The rotator of a log grapple is a vane motor working at 250 bar and 20 turns a minute, and its sliding vanes are the subject here: 1,600 a year. From the shaft's axis, the rotor's radius is 52 mm and the surrounding bore varies from 52.2 to 62 mm. Each rotor slot is 8.06 mm wide and 73.94 mm long with its floor at 34 mm; in its middle, a pocket 44 mm long goes down to 26 mm. Two springs, 4.5 mm thick, stand in 5 mm holes 11 mm either side of the middle, with floors at 22.5 mm. They need 23.6 mm of length at the innermost position and press with only 5 to 8 N each. The bore is 450 HB steel, and the oil may be cold.

Such light springs can only work if the oil doesn't push the vane in or out. So the nose has two lips with a groove between them, and three 3.5 mm vents join that groove to the root. Each lip has a 3 mm radius that rolls over the changing slope of the bore.

The vane stands out by 10 mm in a lobe. At 250 bar, its 8 mm thickness sees about 120 MPa of bending at the rotor's edge. A 32 mm wide tail reaches 8 mm below the 16 mm deep blade, so 14 mm stay guided in the slot even then. Rounded inner corners of 3 mm relieve the step.

Two seats, 5 mm wide and 18 mm deep, hold the springs and give them their length. At 73.91 mm, the vane is 0.03 mm shorter than its slot. It is milled from O1, hardened to 60 HRC to outlast the bore, then ground on flanks, ends and lips.

CAD program (FreeCAD, mm):

```python
"""Vane. Its nose, at the origin, has two lips. The groove between them is vented to its root, so the oil presses it neither in nor out"""

import math
import FreeCAD as App
import Part
from FreeCAD import Vector

RING_H = 58
RECESS_DEPTH = 8
MOTOR_H = RING_H + 2 * RECESS_DEPTH
SIDE_GAP = 0.03
VANE_T = 8
VANE_LENGTH = 24
VANE_BLADE = 16
VANE_TAIL = 32
LIP_Y, LIP_R, NOSE_GROOVE, VENT_D, VENT_PITCH = 2.5, 3, (4, 1.5), 3.5, 30
SPRING_OFFSET = 11
SPRING_HOLE = 5
SPRING_DEPTH = 18


def spot(at, outward, d, height=12):
    """A cylinder from a point along a direction, to cut a vent or a spring's seat."""
    return Part.makeCylinder(d / 2, height, Vector(*at), Vector(*outward))


def sin(angle):
    return math.sin(math.radians(angle))


def cos(angle):
    return math.cos(math.radians(angle))


VANE_H, TAIL_FILLET = MOTOR_H - 2 * SIDE_GAP - 0.03, 3
LIP_SLOPE = math.degrees(math.asin((VANE_T / 2 - LIP_Y) / LIP_R))
VENTS = [(0, 0, k * VENT_PITCH) for k in (-1, 0, 1)]


def lip(side, angles):
    return [Vector(LIP_R * (cos(a) - 1), side * (LIP_Y + LIP_R * sin(a)), -VANE_H / 2) for a in angles]


def shoulder(side):
    """The space above or below the tail, with a fillet where the tail meets the blade."""
    x, z = -VANE_BLADE - TAIL_FILLET, VANE_TAIL / 2 + TAIL_FILLET
    start, middle, end = [Vector(x + TAIL_FILLET * cos(a), -VANE_T, side * (z - TAIL_FILLET * sin(a))) for a in (0, 45, 90)]
    corners = Part.makePolygon([
        end,
        Vector(-2 * VANE_LENGTH, -VANE_T, side * VANE_TAIL / 2),
        Vector(-2 * VANE_LENGTH, -VANE_T, side * VANE_H),
        Vector(-VANE_BLADE, -VANE_T, side * VANE_H),
        start,
    ])
    profile = Part.Wire([Part.Arc(start, middle, end).toShape()] + corners.Edges)
    return Part.Face(profile).extrude(Vector(0, 2 * VANE_T, 0))


arcs = (LIP_SLOPE, LIP_SLOPE / 2, 0)
lower, upper = lip(-1, arcs), lip(1, arcs[::-1])
root = [Vector(-VANE_LENGTH, side * VANE_T / 2, -VANE_H / 2) for side in (-1, 1)]
profile = Part.Wire([
    Part.makeLine(root[0], lower[0]),
    Part.Arc(*lower).toShape(),
    Part.makeLine(lower[-1], upper[0]),
    Part.Arc(*upper).toShape(),
    Part.makeLine(upper[-1], root[1]),
    Part.makeLine(root[1], root[0]),
])
vane = Part.Face(profile).extrude(Vector(0, 0, VANE_H))

for side in (-1, 1):
    vane = vane.cut(shoulder(side))
vane = vane.cut(Part.makeBox(2 * NOSE_GROOVE[1], NOSE_GROOVE[0], 2 * VANE_H, Vector(-NOSE_GROOVE[1], -NOSE_GROOVE[0] / 2, -VANE_H)))
for at in VENTS:
    vane = vane.cut(spot(at, (-1, 0, 0), VENT_D, VANE_LENGTH))
for side in (-1, 1):
    vane = vane.cut(spot((-VANE_LENGTH, 0, side * SPRING_OFFSET), (1, 0, 0), SPRING_HOLE, SPRING_DEPTH))

result = vane.removeSplitter()
Part.show(result)
```
